This part joins the customer's vacuum line to the pump. The line comes down from above with a KF25 flange and its usual clamp; our part needs the matching flange, facing up. Below, it stands on the flat top of the pump's housing.

Zero is the suction hole's axis at that top face:
- The hole is 16 mm wide. A mesh screen, 24 mm across, lies over it, 0.1 mm below the face, and has to stay in place but come out for cleaning.
- An O-ring groove in the face runs from 26.5 to 32.5 mm diameter.
- Four M4 threads, 9.2 mm deep, lie at ±19 mm both ways.
- The face ends 27 mm from the axis toward the oil case and 30 mm toward the motor.

The pump reaches 0.67 Pa and moves 2.3 L/s of air, inert gas or water vapour. The atmosphere presses the part down with 0.101 N/mm² × 683 mm² = 69 N. We build 3,000 pumps a year, with one each.

Two vacuum seals, a clamp and a screen decide this shape; the 69 N from the atmosphere hardly load it. I turn it from aluminium 6061 and mill the foot square afterwards.

The top follows KF25: 40 mm across, a 3 mm rim, a back at 15° for the clamp, and a recess of 26.2 × 2.5 mm for the centring ring.

The bore is 20 mm. That is wider than the 16 mm hole below, so the pipe does not throttle the pump, yet narrow enough to lap the 24 mm screen by 2 mm all round. The flat underside also closes the O-ring groove.

The foot is 47 mm square and 8 mm thick. Its four holes lie 26.9 mm from the axis, so a 7 mm screw head clears the flange's edge by 3.4 mm and the key goes straight down past it. At 38 mm of height, 23 mm remain between the 4 mm heads and the rim for the clamp. The tube between is 28 mm wide, with a 4 mm wall.

CAD program (FreeCAD, mm):

```python
"""Inlet pipe."""

from math import radians, tan

import FreeCAD as App
import Part
from FreeCAD import Vector

CLEAR = {3: 3.4, 4: 4.5, 5: 5.5, 6: 6.6, 8: 9}


def square(half_x, half_y, x=0, y=0):
    return [(x + i * half_x, y + j * half_y) for i, j in ((-1, -1), (1, -1), (1, 1), (-1, 1))]


INLET_FOOT, INLET_FOOT_T, INLET_FOOT_R, INLET_H, INLET_TUBE, INLET_BORE, INLET_EDGE = 47, 8, 5, 38, 28, 20, 1
INLET_SCREWS = square(19, 19)
KF_D, KF_RIM, KF_ANGLE, KF_RECESS, KF_DEPTH = 40, 3, 15, 26.2, 2.5  # KF25, ISO 2861


def turned(points):
    """A body of revolution about z from (radius, z) corners."""
    corners = [Vector(r, 0, z) for r, z in points]
    profile = Part.Face(Part.makePolygon(corners + corners[:1]))
    return profile.revolve(Vector(0, 0, 0), Vector(0, 0, 1), 360)


KF_ROOT = INLET_H - KF_RIM - (KF_D - INLET_TUBE) / 2 * tan(radians(KF_ANGLE))

tube, rim = INLET_TUBE / 2, KF_D / 2

foot = Part.makeBox(INLET_FOOT, INLET_FOOT, INLET_FOOT_T, Vector(-INLET_FOOT / 2, -INLET_FOOT / 2, 0))
foot = foot.makeFillet(INLET_FOOT_R, [e for e in foot.Edges if e.BoundBox.ZLength > INLET_FOOT_T / 2])

pipe = foot.fuse(turned([(0, INLET_FOOT_T), (tube + INLET_EDGE, INLET_FOOT_T), (tube, INLET_FOOT_T + INLET_EDGE), (tube, KF_ROOT), (rim, INLET_H - KF_RIM), (rim, INLET_H), (0, INLET_H)])).removeSplitter()
pipe = pipe.cut(Part.makeCylinder(KF_RECESS / 2, KF_DEPTH, Vector(0, 0, INLET_H - KF_DEPTH)))
pipe = pipe.cut(Part.makeCylinder(INLET_BORE / 2, INLET_H))
for x, y in INLET_SCREWS:
    pipe = pipe.cut(Part.makeCylinder(CLEAR[4] / 2, INLET_FOOT_T, Vector(x, y, 0)))

result = pipe.removeSplitter()
Part.show(result)
```
